We need the front end of a servo motor, the piece that bolts to the machine and carries the front bearing. Depths count rearward from the mounting face.

- Machine: NEMA 34, 86.9 mm square, 73 mm pilot up to 2 mm high, four 5.6 mm holes on a 98.4 mm circle.
- Bearing: 6203-2RZ with non-contact seals, 40 mm outside, depth 3 to 15. Its outer ring must slide. A 39.4 mm wave spring ahead of it works at 2.5 mm height.
- Shaft: 17 mm where it passes through. Keep dust out.
- Motor tube: starts at depth 9.2, with a 75.4 mm H7 bore that is free to depth 16.5.
- Four M3 screws from the rear, on a 42.1 mm radius, 25 degrees counterclockwise from the middle of each flat as seen from the rear, ending at depth 1.
- Winding: between radii 25 and 34.7, from depth 6.2 rearward.

Loads are 173 N radial at the bearing and 5.6 N m of torque. We build 12,000 a year.

One piece has to hold pilot, bearing and tube on one axis, in a shape full of pockets. At 12,000 a year that suits a die casting in A380, with only the fits and seating faces turned. Everything draws straight out of the die.

The bearing hub is 45.6 mm across at its end and stands inside the winding, which costs no length. Its pocket is 0.016 mm over the bearing, so the ring can slide under the spring. The floor at depth 0.5 leaves the spring its 2.5 mm.

A 2.5 mm web joins hub and rim, stiffened by eight ribs 4 mm high that stop short of the winding. A spigot of 75.39 mm, 5.8 mm long, centres the tube. The shaft hole is 17.6 mm, a 0.3 mm gap all round. That stops chips and coarse dust; fine dust passes it, and only the bearing's own seals hold that back.

Pockets between the screws core out the thick rim, which would otherwise cool slowly and turn porous. Each screw has 6.1 mm of thread, two diameters, and beyond it a cored clearance that opens at the mounting face.

CAD program (CadQuery, mm):

```python
"""Front bell."""

import math
import cadquery as cq

FLANGE, FLANGE_CORNER, PLATE = 86.9, 6, 6.35
PILOT_D, PILOT_H = 73, 2
BOLT_CIRCLE, BOLT_HOLE, BOLT_CHAMFER = 98.4, 5.6, 0.3
HOUSING_FRONT = 9.2
SPRING_SEAT = 0.5
FRONT_BEARING_AT = 3
STOCK, DRAFT, CORE_DRAFT, LEAD_IN, ROOT = 0.4, 1.5, 3, 0.5, 0.4
FRONT_PARTING, COLLAR_D, FLUTE_R, FLUTE_EDGE, CAST_FILLET = 4, 92, 7.1, 3, 0.8
FRONT_SPIGOT_H = 5.8
SPIGOT_BORE = 71.2
SPIGOT_PLAY = 0.01
FRONT_HUB_D, SHAFT_HOLE, RIB_W, FRONT_RIBS, FRONT_RIB_H = 45.6, 17.6, 2, 8, 4
RIM_POCKET_R, RIM_POCKET_W, RIM_POCKET_FLOOR, RIM_POCKET_GAP, SCREW_LEAD = 39.7, 2.6, 3, 6, 3.1  # the gap is in degrees
BODY_SCREW_R = 42.1
BODY_SCREW_ANGLE = 25
M3 = 3
M3_CLEAR = 3.4
FRONT_BORE = 75.4
FRONT_BEARING = (17, 40, 12)
POCKET_PLAY = 0.016


def polar(r, angle):
    return r * math.cos(math.radians(angle)), r * math.sin(math.radians(angle))


def lean(depth, draft=DRAFT):
    return depth * math.tan(math.radians(draft))


def turned(points):
    """A round piece from its radius and z; a third number in a point is that corner's radius."""
    section = cq.Sketch().face(cq.Wire.makePolygon([cq.Vector(p[0], p[1], 0) for p in points], close=True))
    for p in points:
        if len(p) > 2:
            section = section.vertices(cq.selectors.NearestToPointSelector((p[0], p[1], 0))).fillet(p[2]).reset()
    return cq.Workplane("XZ").placeSketch(section).revolve(360, (0, 0, 0), (0, 1, 0))


BODY_SCREWS = [polar(BODY_SCREW_R, BODY_SCREW_ANGLE + 90 * k) for k in range(4)]
BOLTS = [polar(BOLT_CIRCLE / 2, 45 + 90 * k) for k in range(4)]
FRONT_HUB_END = FRONT_BEARING_AT + FRONT_BEARING[2]

SQUARE = cq.Sketch().rect(FLANGE, FLANGE).vertices().fillet(FLANGE_CORNER).reset()
PARTING = cq.Plane(origin=(0, 0, FRONT_PARTING))


def front_collar():
    """The collar behind the plate, hollowed behind each bolt hole."""
    top = HOUSING_FRONT + STOCK
    # each circle starts inside a flute's opening, so the only vertices left are the flutes' corners
    flutes = [cq.Location((x, y, 0), (0, 0, 1), 45 + 90 * k) for k, (x, y) in enumerate(BOLTS)]
    ring = (
        cq.Sketch()
        .push([cq.Location((0, 0, 0), (0, 0, 1), 45)])
        .circle(COLLAR_D / 2)
        .reset()
        .push(flutes)
        .circle(FLUTE_R, mode="s")
        .reset()
        .vertices()
        .fillet(FLUTE_EDGE)
        .reset()
    )
    collar = cq.Workplane("XY", origin=(0, 0, PLATE)).placeSketch(ring).extrude(top - PLATE, taper=DRAFT)
    collar = collar.union(cq.Workplane(PARTING).circle(COLLAR_D / 2 + 1).extrude(PLATE - FRONT_PARTING))
    foot = collar.faces("|Z").faces(">Z[1]").val().innerWires()[0]
    collar = collar.newObject(foot.Edges()).fillet(CAST_FILLET)
    return collar.intersect(cq.Workplane(PARTING).placeSketch(SQUARE).extrude(top - FRONT_PARTING, taper=DRAFT))


def at_rib_foot(edge):
    """Whether a rib meets the hub, the floor or the outer wall in this edge."""
    c, top = edge.Center(), SPRING_SEAT + FRONT_RIB_H
    r, pitch = math.hypot(c.x, c.y), 360 / FRONT_RIBS
    angle = (math.degrees(math.atan2(c.y, c.x)) + pitch / 2) % pitch - pitch / 2
    beside = abs(polar(r, angle)[1]) < RIB_W / 2 + 0.3
    inside = FRONT_HUB_D / 2 - 0.5 < r < SPIGOT_BORE / 2 + 0.5 and SPRING_SEAT - 0.1 < c.z < top + 0.01
    crest = edge.geomType() == "LINE" and c.z > top - 0.01
    return beside and inside and not crest


def front_casting():
    spigot_end, hub_end = HOUSING_FRONT + FRONT_SPIGOT_H + STOCK, FRONT_HUB_END + STOCK
    spigot, pocket, hole = FRONT_BORE / 2 + STOCK, FRONT_BEARING[1] / 2 - STOCK, SHAFT_HOLE / 2 - STOCK
    hub, room = FRONT_HUB_D / 2, SPIGOT_BORE / 2
    casting = (
        cq.Workplane(PARTING)
        .placeSketch(SQUARE)
        .extrude(PLATE - FRONT_PARTING, taper=DRAFT)
        .faces(">Z")
        .edges()
        .fillet(CAST_FILLET)
    )
    lower = (
        cq.Workplane(PARTING)
        .placeSketch(SQUARE)
        .extrude(-(FRONT_PARTING + STOCK), taper=DRAFT)
        .faces("<Z")
        .edges()
        .fillet(CAST_FILLET + STOCK)
    )
    casting = casting.union(lower).union(front_collar())
    # pilot and spigot
    casting = casting.union(turned([(0, -PILOT_H - STOCK), (PILOT_D / 2 + STOCK, -PILOT_H - STOCK), (PILOT_D / 2 + STOCK + 0.15, 0),
                                    (spigot + 0.15, HOUSING_FRONT), (spigot, spigot_end), (0, spigot_end)]))
    # room for the end turns
    casting = casting.cut(turned([(0, SPRING_SEAT), (room - lean(spigot_end, 2), SPRING_SEAT, 1.5), (room, spigot_end), (0, spigot_end)]))
    # bearing hub and ribs
    foot = hub + lean(hub_end, 2)
    casting = casting.union(turned([(0, 0), (foot + 2, 0), (foot + 2, SPRING_SEAT), (foot, SPRING_SEAT, 1.5), (hub, hub_end), (0, hub_end)]))
    ribs = (
        cq.Workplane("XY")
        .polarArray((hub + room) / 2, 0, 360, FRONT_RIBS)
        .rect(room - hub + 1, RIB_W + 0.4)
        .extrude(SPRING_SEAT + FRONT_RIB_H, taper=CORE_DRAFT)
    )
    casting = casting.union(ribs)
    casting = casting.edges().filter(at_rib_foot).fillet(CAST_FILLET)
    # the rim is cored between the body screws, and each screw's hole has a cored lead
    start, end = BODY_SCREW_ANGLE + RIM_POCKET_GAP, BODY_SCREW_ANGLE + 90 - RIM_POCKET_GAP
    inner, outer = RIM_POCKET_R - RIM_POCKET_W / 2, RIM_POCKET_R + RIM_POCKET_W / 2
    rim_pocket = (
        cq.Workplane("XY", origin=(0, 0, HOUSING_FRONT + STOCK))
        .moveTo(*polar(outer, start))
        .threePointArc(polar(outer, (start + end) / 2), polar(outer, end))
        .tangentArcPoint(polar(inner, end), relative=False)
        .threePointArc(polar(inner, (start + end) / 2), polar(inner, start))
        .tangentArcPoint(polar(outer, start), relative=False)
        .close()
        .extrude(-(HOUSING_FRONT + STOCK - RIM_POCKET_FLOOR), taper=CORE_DRAFT + 1)
        .faces("<Z")
        .edges()
        .fillet(0.6)
    )
    for k in range(4):
        casting = casting.cut(rim_pocket.rotate((0, 0, 0), (0, 0, 1), 90 * k))
    for x, y in BODY_SCREWS:
        casting = casting.cut(cq.Solid.makeCone(M3_CLEAR / 2 + 0.35, M3_CLEAR / 2, STOCK + SCREW_LEAD, cq.Vector(x, y, -STOCK)))
    # cored bearing pocket and shaft hole
    floor = SPRING_SEAT + STOCK
    return casting.cut(turned([(0, -PILOT_H - STOCK), (hole - 0.25, -PILOT_H - STOCK), (hole, floor),
                               (pocket - lean(hub_end - floor, 2.6), floor, CAST_FILLET), (pocket, hub_end), (0, hub_end)]))


def front_bell_cuts():
    """The turned faces as radius and z, each in the tool's order: pilot side, spigot side, bore."""
    pilot, spigot, pocket = PILOT_D / 2, (FRONT_BORE - SPIGOT_PLAY) / 2, (FRONT_BEARING[1] + POCKET_PLAY) / 2
    spigot_end, rim = HOUSING_FRONT + FRONT_SPIGOT_H, FLANGE * 0.71
    return ([(SHAFT_HOLE / 2 - 1, -PILOT_H), (pilot - LEAD_IN, -PILOT_H), (pilot, LEAD_IN - PILOT_H), (pilot, 0, ROOT), (rim, 0)],
            [(SPIGOT_BORE / 2 - 1, spigot_end), (spigot - LEAD_IN, spigot_end), (spigot, spigot_end - LEAD_IN), (spigot, HOUSING_FRONT, ROOT),
             (COLLAR_D / 2 + 1, HOUSING_FRONT)],
            [(FRONT_HUB_D / 2 + 1, FRONT_HUB_END), (pocket + LEAD_IN, FRONT_HUB_END), (pocket, FRONT_HUB_END - LEAD_IN), (pocket, SPRING_SEAT, ROOT),
             (SHAFT_HOLE / 2 + LEAD_IN, SPRING_SEAT), (SHAFT_HOLE / 2, SPRING_SEAT - LEAD_IN), (SHAFT_HOLE / 2, -PILOT_H - 1)])


face, back, bore = front_bell_cuts()
beyond, before = FRONT_HUB_END + 2, -PILOT_H - 1
bell = (
    front_casting()
    .cut(turned(face + [(face[-1][0], before), (face[0][0], before)]))
    .cut(turned(back + [(back[-1][0], beyond), (back[0][0], beyond)]))
    .cut(turned(bore + [(0, before), (0, beyond), (bore[0][0], beyond)]))
)
bell = (
    bell.copyWorkplane(cq.Workplane("XY", origin=(0, 0, PLATE)))
    .pushPoints(BOLTS)
    .cskHole(BOLT_HOLE, BOLT_HOLE + 2 * BOLT_CHAMFER, 90, depth=PLATE)
)
bell = bell.cut(cq.Workplane("XY").pushPoints(BODY_SCREWS).circle(M3 / 2).extrude(HOUSING_FRONT))  # tapped M3

result = bell
```
